We need the upper half of the toy's hub. Datum: hub axis, z=0 at the joint with the lower half (rim radius 34 mm). Eight arms plug on spigots every 45° from 0°, split at z=0; you make the upper halves: 12 round, 12 long from radius 37, O-ring 9.5x1.5 at radius 46.8. The lower halves carry keys 3.5 long, 1.5 high at radius 42. Sliders 5.8 wide, up to z=2.0, run out through the spigots; a 29 mm crank disc turns at z=2.2 to 4.0. ST2.2 screws: four from below at radius 29.8, every 90° from 22.5°; three up into the gear case at radius 20 (22.5°, 112.5°, 247.5°), case feet, 5.4 across, at z=6.6. The head's shell rests at z=11.1 on radius 28.6. A 5.8x4.5 plug drops through at radius 28.8, 156.5°. A child may lean 70 N on an arm, 26.5 outside radius 37. 100,000 a year.

Because the spigots are split at their axes, everything here can draw along the hub's axis, so this is an ABS moulding without slides. The lean gives 70 × 26.5 = 1,855 N mm at a spigot's root. If the halves bend as one that is about 11 MPa; sliding on each other they would see some 28. So each upper half has a slot that takes the lower half's key with 0.1 mm of play.

The plate is 1.8 mm thick and lies at the crank disc's own height. A 29.8 mm hole lets the disc turn inside it, which costs no extra height. Slots 6.1 mm wide pass the sliders. A 1.6 mm neck rises to carry the shell and bulges round the wire duct, which is 6.4 by 5 mm for the plug. Walls round the duct keep the wires off the moving rods. The four hub bosses have dowels that locate the lower half, and the gear case's screws sit in wells, with their heads above the sliders' ceiling.

CAD program (CadQuery, mm):

```python
"""Deck, the hub's upper half; the lower is the track plate. Here z = 0 is the floor under the toy: the brief's z = 0, the joint, lies at HUB_Z = 22."""

import math
import cadquery as cq

WALL = 1.6
DRAFT = 0.7
PLAY = 0.2  # across a moulded running fit
LEAD_IN = 0.3  # chamfer on bores, pegs and shafts
PILOT_D, CLEAR_D, WELL_D = 1.7, 2.5, 4.8  # holes for the ST2.2 screws' thread, shank and head
BOSS_D, DOWEL_D, DOWEL_H = 6.6, 4.4, 0.8  # each screw boss is located by a hollow dowel
ARMS = 8
ARM_R, HUB_Z = 37, 22  # the socket's root, from the hub's axis and above the floor
SPIGOT_D, SPIGOT_L, COLLAR_D, COLLAR_FLATS = 12, 12, 14.4, 12.4  # the socket turns on the hub's split spigot
KEY_AT, KEY_L, KEY_H, KEY_PLAY = 5, 3.5, 1.5, 0.1  # keyed together, its halves bear 220 N on the socket's end
O_RING_D = 9.5
O_RING_AT = 9.8
O_RING_GROOVE = 2
WAY_H = 4.4
CRANK_D = 29
SLIDER_W = 5.8
TRACK_W = SLIDER_W + 1.5 * PLAY
RAIL_FROM = 21.5
HUB_R = 34  # hidden under the mantle
FLOOR_Z, CEILING_Z = HUB_Z - WAY_H / 2, HUB_Z + WAY_H / 2
PLATE = 1.8
DECK_Z = CEILING_Z + PLATE
NECK_R = 28.6  # the shell sits on it
HUB_SCREW_R, HUB_SCREW_ANGLE, HUB_BOSS_Z = 29.8, 22.5, 30  # four
CASE_SCREW_R, CASE_SCREW_ANGLES, CASE_SEAT_Z = 20, (22.5, 112.5, 247.5), 28.6
DUCT_R, DUCT_ANGLE, DUCT_L, DUCT_W, DUCT_WALL = 28.8, 156.5, 6.4, 5, 1.1  # a JST PHR-2 plug (5.8 x 4.5) drops straight through to the switch
SPRUE_Y, SPRUE_D = -18.5, 2.4  # the stub of the deck's sprue stands free inside the neck
BELLY_Z = 31.5
SKIN, SKIN_GAP = 1.5, 0.1  # smooth
SHELL_DEPTH = SKIN + SKIN_GAP  # a hard shell in two halves fills the skin
FAR = 200


def tan(degrees):
    return math.tan(math.radians(degrees))


def polar(radius, degrees):
    return (radius * math.cos(math.radians(degrees)), radius * math.sin(math.radians(degrees)))


def post(d, foot, tip):
    """A round boss or cored hole along z: d across at its tip, and wider by the draft toward its foot."""
    height = abs(tip - foot)
    wide = d / 2 + height * tan(DRAFT)
    cone = cq.Solid.makeCone(wide, d / 2, height, cq.Vector(0, 0, foot), cq.Vector(0, 0, tip - foot))
    return cq.Workplane(obj=cone)


def pin(d, low, high):
    """A journal, seat or pin hole along z, without draft."""
    return cq.Workplane("XY", origin=(0, 0, low)).circle(d / 2).extrude(high - low)


def dowel(z):
    """The chamfered dowel on a screw boss, whose face is at z: it points down."""
    return pin(DOWEL_D, z - DOWEL_H, z).edges("<Z").chamfer(LEAD_IN)


def rib(length, width, foot, tip, lean=DRAFT):
    """A rib or cored slot along z: length by width at its tip; toward its foot it is longer by the draft, and wider by the lean."""
    run = 2 * abs(tip - foot)
    return (
        cq.Workplane("XY", origin=(0, 0, foot))
        .rect(length + run * tan(DRAFT), width + run * tan(lean))
        .workplane(offset=tip - foot)
        .rect(length, width)
        .loft(ruled=True)
    )


def on_spigot(x, more=0):
    """A point of the spigot's taper, x beyond the socket's root."""
    return (x, SPIGOT_D / 2 - x * tan(DRAFT) + more)


def hub_screws(tool):
    return (
        cq.Workplane("XY")
        .polarArray(HUB_SCREW_R, HUB_SCREW_ANGLE, 360, 4)
        .eachpoint(lambda loc: tool.val().moved(loc))
    )


def case_screws(tool):
    return (
        cq.Workplane("XY")
        .pushPoints([polar(CASE_SCREW_R, a) for a in CASE_SCREW_ANGLES])
        .eachpoint(lambda loc: tool.val().moved(loc))
    )


def spigot_key(more=0):
    """The track plate's half of a spigot rises into the deck's, so that they can't slide on each other and bend as one."""
    return rib(KEY_L + more, COLLAR_D, 0, KEY_H + more / 2).translate((ARM_R + KEY_AT, 0, HUB_Z))


def half_spigot():
    """The upper half of the spigot for one socket, with its collar and the O-ring's groove."""
    root = HUB_R - WALL - ARM_R
    near, far = O_RING_AT - O_RING_GROOVE / 2, O_RING_AT + O_RING_GROOVE / 2
    half = (
        cq.Workplane("XY", origin=(0, 0, HUB_Z))
        .box(FAR, FAR, COLLAR_FLATS / 2, centered=(True, True, False))
        .cut(spigot_key(KEY_PLAY))
    )
    return (
        cq.Workplane("XY", origin=(ARM_R, 0, HUB_Z))
        .polyline([
            (root, 0), (root, COLLAR_D / 2), (-0.1, COLLAR_D / 2), on_spigot(-0.1, 0.4), on_spigot(0.7),
            on_spigot(near - 0.05), (near, O_RING_D / 2), (far, O_RING_D / 2), on_spigot(far + 0.05),
            on_spigot(SPIGOT_L - 0.7), on_spigot(SPIGOT_L - 0.1, -0.5), (SPIGOT_L, 0),
        ])
        .close()
        .revolve(360, (0, 0, 0), (1, 0, 0))
        .intersect(half)
    )


def duct(more, foot, tip, inner=DUCT_R - DUCT_L / 2):
    """The wires' duct along z, larger by more and drawn in toward the hub's axis as far as inner."""
    outer = DUCT_R + DUCT_L / 2
    sections = []
    for z, grow in ((tip, more), (foot, more + abs(foot - tip) * tan(DRAFT))):
        section = cq.Sketch().rect(outer - inner + 2 * grow, DUCT_W + 2 * grow).vertices().fillet(0.8 + grow)
        sections.append(section.moved(cq.Location(cq.Vector((inner + outer) / 2, 0, z))))
    return cq.Workplane("XY").placeSketch(*sections).loft().rotate((0, 0, 0), (0, 0, 1), DUCT_ANGLE)


def slideways():
    """The sliders' ways out through rim and spigots, drafted for the deck."""
    length = ARM_R + SPIGOT_L + 1 - RAIL_FROM
    way = rib(length, TRACK_W, FLOOR_Z, CEILING_Z).val()
    return (
        cq.Workplane("XY")
        .polarArray(RAIL_FROM + length / 2, 0, 360, ARMS)
        .eachpoint(lambda loc: way.moved(loc))
    )


deck = post(2 * HUB_R, HUB_Z, DECK_Z).cut(post(2 * (HUB_R - WALL), HUB_Z, CEILING_Z))
spigot = half_spigot()
for i in range(ARMS):
    deck = deck.union(spigot.rotate((0, 0, 0), (0, 0, 1), i * 360 / ARMS))

deck = (
    deck.cut(slideways())
    .union(post(2 * NECK_R, DECK_Z, BELLY_Z + SHELL_DEPTH))
    .union(duct(WALL - 0.4, DECK_Z, BELLY_Z + SHELL_DEPTH, NECK_R - WALL))  # the neck bulges round the duct
    .cut(post(2 * (NECK_R - WALL), BELLY_Z + SHELL_DEPTH, DECK_Z))
    .union(duct(DUCT_WALL, CEILING_Z, HUB_Z))
    .cut(duct(0, BELLY_Z + SHELL_DEPTH, HUB_Z))
    .cut(pin(CRANK_D + 0.8, CEILING_Z, DECK_Z))
    .union(post(SPRUE_D, DECK_Z, BELLY_Z + SHELL_DEPTH).translate((0, SPRUE_Y, 0)))
)

deck = (
    deck.union(hub_screws(post(BOSS_D, CEILING_Z, HUB_Z)))
    .union(hub_screws(post(BOSS_D - 1.6, DECK_Z, HUB_BOSS_Z)))
    .union(hub_screws(dowel(HUB_Z)))
    .cut(hub_screws(post(PILOT_D - 0.1, HUB_Z - DOWEL_H, HUB_BOSS_Z)))
)

# their heads lie above the ceiling
deck = (
    deck.union(case_screws(post(WELL_D + 2.4, DECK_Z, CASE_SEAT_Z + DOWEL_H)))
    .cut(case_screws(post(WELL_D, CEILING_Z, CASE_SEAT_Z - 2)))
    .cut(case_screws(pin(CLEAR_D, CEILING_Z, CASE_SEAT_Z)))
    .cut(case_screws(pin(DOWEL_D + 1 + PLAY, CASE_SEAT_Z, CASE_SEAT_Z + DOWEL_H)))
)

result = deck
```
